Please design the fixed half of a hydrostatic bearing. Datum: the shaft's axis, along y.

The shaft is hardened and ground to 62.95 mm and slides ±32 mm. Four pockets round it, 40 mm long and central at mid-stroke, are fed with mineral oil at up to 207 bar through restrictors. The film needs 0.03 to 0.08 mm of play on diameter. The side load is 7.4 kN.

The part stands on a flat steel face 54 mm below the axis. That face has M12 threads at (±52, ±42) and two 10 mm dowels at (±52, 0), standing 12 mm proud. A slab surrounds it with a 160 mm wide opening, and a plate slides 56 mm above the axis. At each end of travel a rubber ring, 64 to 82 mm in diameter, must meet the part's end face 60 mm from the centre. Forty a year, at 20 to 50 °C.

All the pockets are in the shaft, so the housing needs only a plain round bore that can be honed straight through. It is 63 mm, giving 0.05 mm of play, with 1 mm lead-ins.

The 120 mm length puts the end faces where the rubber rings stop, and leaves 7 mm of sealing bore beyond the pockets at full stroke.

Continuous-cast GJL-300 bar is dense enough for pressure oil and machines well. The block is 140 mm wide and 108 mm high, and stays 2 mm under the slab's top. Above and below the bore 22.5 mm remains. If the whole bore saw 207 bar, the mean stress there would be 20.7 x 63/45 = 29 MPa. It peaks at the bore's surface: as a thick ring of 108 mm outside, 20.7 x (54² + 31.5²)/(54² - 31.5²) = 42 MPa, against some 200 MPa that this iron bears in so thick a bar.

Four M12 bolts sit in 18 mm deep counterbores, clear of the plate. Dowel holes of 10.02 mm let the part lift off. The foot is ground true to the bore, since its height sets the shaft's level.

The part in OpenSCAD (millimetres):

```openscad
// Bearing housing.

$fn = 96;

GRANITE_T = 110;
JOURNAL_D = 63;
AXIS_DROP = 56;
LEAD_IN = 1;
HOUSING_W = 140;
HOUSING_L = 120;
HOUSING_SUNK = 2;
BOLT_PITCH = [104, 84];
BOLT_SUNK = 18;  // class 10.9, tightened to 110 N m
DOWEL_D = 10;
DOWEL_PLAY = 0.02;
DOWEL_DEPTH = 20;
CLEAR_M12 = 13.5;
COUNTERBORE_M12 = 20;
HOUSING_TOP = AXIS_DROP - HOUSING_SUNK;
HOUSING_FOOT = AXIS_DROP - GRANITE_T;
eps = 0.01;

function row(pitch, count = 2) = [for (k = [0 : count - 1]) (k - (count - 1) / 2) * pitch];

HOUSING_BOLTS = [for (x = row(BOLT_PITCH[0]), y = row(BOLT_PITCH[1])) [x, y]];
DOWELS = [for (x = row(BOLT_PITCH[0])) [x, 0]];

// Journal bore along y, with a lead-in at both ends.
module journal() {
    r = JOURNAL_D / 2;
    end = HOUSING_L / 2;
    rotate([90, 0, 0])
        rotate_extrude()
            polygon([
                [0, -end - eps],
                [r + LEAD_IN + eps, -end - eps],
                [r, -end + LEAD_IN],
                [r, end - LEAD_IN],
                [r + LEAD_IN + eps, end + eps],
                [0, end + eps]
            ]);
}

// Counterbored bolt hole, from the top face down through the foot.
module bolt_hole() {
    translate([0, 0, HOUSING_FOOT - eps])
        cylinder(d = CLEAR_M12, h = HOUSING_TOP - HOUSING_FOOT + 2 * eps);
    translate([0, 0, HOUSING_TOP - BOLT_SUNK])
        cylinder(d = COUNTERBORE_M12, h = BOLT_SUNK + eps);
}

// Blind dowel hole, up from the foot.
module dowel_hole() {
    translate([0, 0, HOUSING_FOOT - eps])
        cylinder(d = DOWEL_D + DOWEL_PLAY, h = DOWEL_DEPTH + eps);
}

module housing() {
    difference() {
        translate([-HOUSING_W / 2, -HOUSING_L / 2, HOUSING_FOOT])
            cube([HOUSING_W, HOUSING_L, HOUSING_TOP - HOUSING_FOOT]);
        journal();
        for (p = HOUSING_BOLTS) translate(p) bolt_hole();
        for (p = DOWELS) translate(p) dowel_hole();
    }
}

housing();
```
